- Turns 21° to open a breaker's line contact, and carries the latch that releases it.
- Datum: pivot axis and the mid-plane between the poles; x, y with the contact closed and its arm along -y.
- Pins to the neutral carrier: a 2 mm steel pin on the axis, and a 2 mm spring pin at (7, 10.2).
- Housing bearing: 5.15 mm bore, 10 to 16.4 mm from the mid-plane.
- Contact arm: 5.1 mm bore, 2 mm thick, centred at 8.9 mm. A 3.5 mm spring presses its tail at x = 6.3 with up to 12 N. The arm needs 6.5° of travel of its own.
- Pawl, on the mid-plane side: 2.1 mm bore at (7.3, 6.3), 1 mm thick, 31 N. It needs stops at 10° one way and 42° the other. Its catch overlaps by only 0.6 mm.
- Trip bar: turns 10° on the axis pin; its 2.4 mm spring lies along x at y = -6.5 and ends at x = 1.3.
- Beside an arc; 30,000 a year.

Bearing, spring seats, latch pivot and stops all have to keep their places relative to one axis, so they are one moulding. PBT-GF30 takes up little moisture; a swelling plastic would shift a catch that overlaps by only 0.6 mm. The grade is flame retardant, as an arc burns nearby.

A plate 2.2 mm thick joins everything. On its outer side a 5 mm hub carries the contact arm and then runs in the housing. The steel pin enters the hub from the inner side, and a core hollows its outer end, which keeps the walls even.

Two lugs hold the arm's tail: one seats the contact spring, the other stops the tail when the contact is open. Both are set back by 6.5°, which gives the arm its own travel.

The pawl turns on a 2 mm peg. Its load acts 0.6 mm from the plate, so the peg's root sees 31 × 0.6 / 0.785 = 24 MPa. Two smaller pegs stop the pawl, and a cup with side cheeks holds the trip bar's spring.

CAD program (build123d, mm):

```python
"""Line carrier."""

from math import acos, atan2, cos, degrees, dist, radians, sin, tan
from build123d import *

DRAFT = 0.5
PLAY = 0.05  # round a part in its moulded pocket
MODULE = 17.8
POLE = MODULE / 2  # the line pole lies at -Z, the neutral pole at +Z
FLOOR_Z = 16.4
LEVER_AXIS = (0, 56.5)
LEVER_SWING = 70
CRANK = 4.5
CRANK_OFF = 27
LINK_L = 9
CARRIER_AXIS, LINK_RADIUS, WIPE, TRIP_SWING = (8, 42.5), 7.6, 6.5, 10  # the play of the pivots takes 3 degrees of the wipe, and leaves 1.2 at the contact
PIN_D = 2
CARRIER_PIN_L = 20
HUB_D = 5
PAWL_AXIS = (7.3, 6.3)
TIE_PIN = (7, 10.2)
PAWL_W = 4.5
PAWL_LIFT = 10
CARRIER_Z = (4.9, 7.1)
TRIP_Z = (-4.8, -2.7)
ARM_T = 2
ARM_W = 4
ARM_EYE = 8.6
ARM_SPRING_V = 6.3
STRIKE_LUG = (-5.2, -3.7, -9, -6)
LATCH_SPRING_AT = (-3.7, -6.5, -3.5)
LATCH_CUP = (1, 2.8, 1)
PEG_D = 1.6
CONTACT_SPRING = (3.5, 0.55, 5.8, 7, 5)  # 3 to 3.6 N on the closed contact
LATCH_SPRING = (2.4, 0.22, 5, 6.8, 7)


def polar(radius, angle, about=(0, 0)):
    return about[0] + radius * cos(radians(angle)), about[1] + radius * sin(radians(angle))


def bearing(start, end):
    return degrees(atan2(end[1] - start[1], end[0] - start[0]))


def turned(point, angle, to=(0, 0), about=(0, 0)):
    """A point turned about a centre, with that centre then carried to another place."""
    return polar(dist(point[:2], about), bearing(about, point) + angle, to)


def about(middle, width):
    return middle - width / 2, middle + width / 2


def wider(span, by):
    return span[0] - by, span[1] + by


def mid(span):
    return (span[0] + span[1]) / 2


def bent_line(corners, close=False):
    """Lines through (point, radius) corners, each corner rounded by its own radius."""
    points, stops = [Vector(p) for p, _ in corners], []
    for k, (point, (_, radius)) in enumerate(zip(points, corners)):
        if radius:
            back, on = (points[k - 1] - point).normalized(), (points[(k + 1) % len(points)] - point).normalized()
            half = radians(back.get_angle(on)) / 2
            crown = point + (back + on).normalized() * (radius / sin(half) - radius)
            stops.append([point + back * (radius / tan(half)), crown, point + on * (radius / tan(half))])
        else:
            stops.append([point])
    with BuildLine() as line:
        for stop, following in zip(stops, stops[1:] + stops[:close]):
            if len(stop) == 3:
                ThreePointArc(*stop)
            if (following[0] - stop[-1]).length > 1e-6:
                Line(stop[-1], following[0])
    return line.wire()


def outline(*corners):
    """A polygon; a third number rounds that corner."""
    edge = bent_line([(c[:2], c[2] if len(c) > 2 else 0) for c in corners], close=True)
    with BuildSketch() as sketch:
        make_face(edge.edges())
    return sketch.sketch


def rect(x0, x1, y0, y1, radius=0):
    return outline((x0, y0, radius), (x1, y0, radius), (x1, y1, radius), (x0, y1, radius))


def disc(at, diameter):
    with BuildSketch() as sketch:
        with Locations(tuple(at)):
            Circle(diameter / 2)
    return sketch.sketch


def slot(start, end, width):
    with BuildSketch() as sketch:
        with Locations((mid((start[0], end[0])), mid((start[1], end[1])))):
            SlotCenterToCenter(dist(start, end), width, rotation=bearing(start, end))
    return sketch.sketch


def merged(*shapes, less=()):
    with BuildSketch() as sketch:
        add(list(shapes))
        if less:
            add(list(less), mode=Mode.SUBTRACT)
    return sketch.sketch


def pad(sketches, start, end, draft=0, plane=Plane.XY, mode=Mode.ADD):
    """Extrudes sketches from one level of a plane to another; with draft they narrow on the way."""
    level = plane.offset(start)
    way = level.z_dir * (1 if end > start else -1)
    faces = [level * face for sketch in (sketches if isinstance(sketches, list) else [sketches]) for face in sketch.faces()]
    faces = [face if face.normal_at().dot(way) > 0 else -face for face in faces]
    if draft:
        add([tapered(face, way * abs(end - start), draft) for face in faces], mode=mode)
    else:
        extrude(faces, amount=abs(end - start), dir=way, mode=mode)


def tapered(face, way, angle):
    with BuildPart() as prism:
        extrude(face, amount=way.length, dir=way.normalized())
        walls = [f for f in prism.faces() if abs(f.normal_at().dot(way.normalized())) < 0.5]
        draft(walls, Plane(face.center(), z_dir=way), angle)
    return prism.solid()


def pocket(sketches, start, end, draft=0, plane=Plane.XY):
    pad(sketches, start, end, draft, plane, Mode.SUBTRACT)


def link_end(crank_pin, pivot=CARRIER_AXIS, radius=LINK_RADIUS, side=-1):
    """Where the link's end stands on a circle round a pivot: the carrier's axis, while the pawl is latched."""
    span = dist(pivot, crank_pin)
    opening = degrees(acos((span**2 + radius**2 - LINK_L**2) / (2 * span * radius)))
    return polar(radius, bearing(pivot, crank_pin) + side * opening, pivot)


CRANK_PIN = polar(CRANK, CRANK_OFF, LEVER_AXIS)
LINK_END_ON = bearing(CARRIER_AXIS, link_end(polar(CRANK, CRANK_OFF - LEVER_SWING, LEVER_AXIS)))
PAWL_EYE = polar(LINK_RADIUS, LINK_END_ON)
LIFTED_EYE = turned(PAWL_EYE, -PAWL_LIFT, PAWL_AXIS, PAWL_AXIS)
LINK_END = link_end(CRANK_PIN, radius=dist((0, 0), LIFTED_EYE))
CARRIER_SWING = bearing(CARRIER_AXIS, LINK_END) - bearing((0, 0), LIFTED_EYE)


def on_carrier(point):
    return turned(point, CARRIER_SWING, CARRIER_AXIS)


def pawl_slip(lever):
    """How far the freed pawl has turned when the contacts are open and the lever is held at that angle."""
    pivot = on_carrier(PAWL_AXIS)
    eye = link_end(polar(CRANK, CRANK_OFF - lever, LEVER_AXIS), pivot, dist(pivot, LINK_END), 1)
    return round(bearing(eye, pivot) - bearing(LINK_END, pivot), 1)


def carrier(side):
    """What both contact carriers share: hub, the arm's stop, the contact spring's seat and the boss of the tie pin."""
    inner, outer = side * CARRIER_Z[0], side * CARRIER_Z[1]
    seat, (near, far) = ARM_W / 2 + CONTACT_SPRING[2], about(ARM_SPRING_V, CONTACT_SPRING[0] + 0.2)
    lugs = [[(5.3, -3.5), (7.8, -3.5), (7.8, -ARM_W / 2), (5.3, -ARM_W / 2)],
            [(near - 1, 5.5), (near, 5.5), (near, seat), (far, seat), (far, 5.5), (far + 0.9, 5.5), (far + 0.9, seat + 0.5), (far - 0.2, seat + 1.6), (near - 1, seat + 1.6)]]
    with BuildPart() as piece:
        pad(merged(disc((0, 0), ARM_EYE), disc(TIE_PIN, 4.8),
                   outline(turned((STRIKE_LUG[1], -1), TRIP_SWING), turned((STRIKE_LUG[1], -7.6), TRIP_SWING), (2.8, -8.1), (4, -4.2), (8.2, -4.2), (9.6, 5), (9.6, 9), (3.5, 10), (-1, 3))), inner, outer)
        pad(disc((0, 0), HUB_D + 2), outer, side * (POLE - ARM_T / 2 - 0.1))
        pad(disc((0, 0), HUB_D), outer, side * (FLOOR_Z - 0.1), DRAFT)
        pad([outline(*[turned(p, -WIPE) for p in lug]) for lug in lugs], outer, side * 10.1)
        pad(disc(TIE_PIN, 4.4), outer, side * 11.1, DRAFT)
        pocket([disc((0, 0), PIN_D + PLAY), disc(TIE_PIN, PIN_D)], inner, side * (CARRIER_PIN_L / 2 + 0.1))
        pocket(disc((0, 0), 2.4), side * FLOOR_Z, side * 11.6, DRAFT)
    return piece.part


seat, (depth, width, cheek) = LATCH_SPRING_AT[0] + LATCH_SPRING[2], LATCH_CUP
cup = about(LATCH_SPRING_AT[1], width)
with BuildPart() as piece:
    add(carrier(-1))
    # Cup of the latch spring and rest of the trip bar
    pad([merged(rect(seat - depth, seat + 1.3, *wider(cup, cheek)), less=[rect(seat - depth, seat, *cup)]), rect(5.3, 8, -3.6, -2)], -CARRIER_Z[1], -2.2)
    # Pivot of the pawl, and its stops when lifted and when slipped
    beside, heading = (PAWL_W + PEG_D) / 2, bearing(PAWL_AXIS, LIFTED_EYE)
    lifted, slipped = polar(beside, heading - 90, LIFTED_EYE), turned((2.5, beside), heading + pawl_slip(LEVER_SWING), PAWL_AXIS)
    pad(slot(PAWL_EYE, lifted, PEG_D + 0.4), -CARRIER_Z[0], -CARRIER_Z[1])
    pad([disc(PAWL_AXIS, PIN_D), disc(lifted, PEG_D), disc(slipped, PEG_D)], -CARRIER_Z[0], TRIP_Z[1])

result = piece.part
```
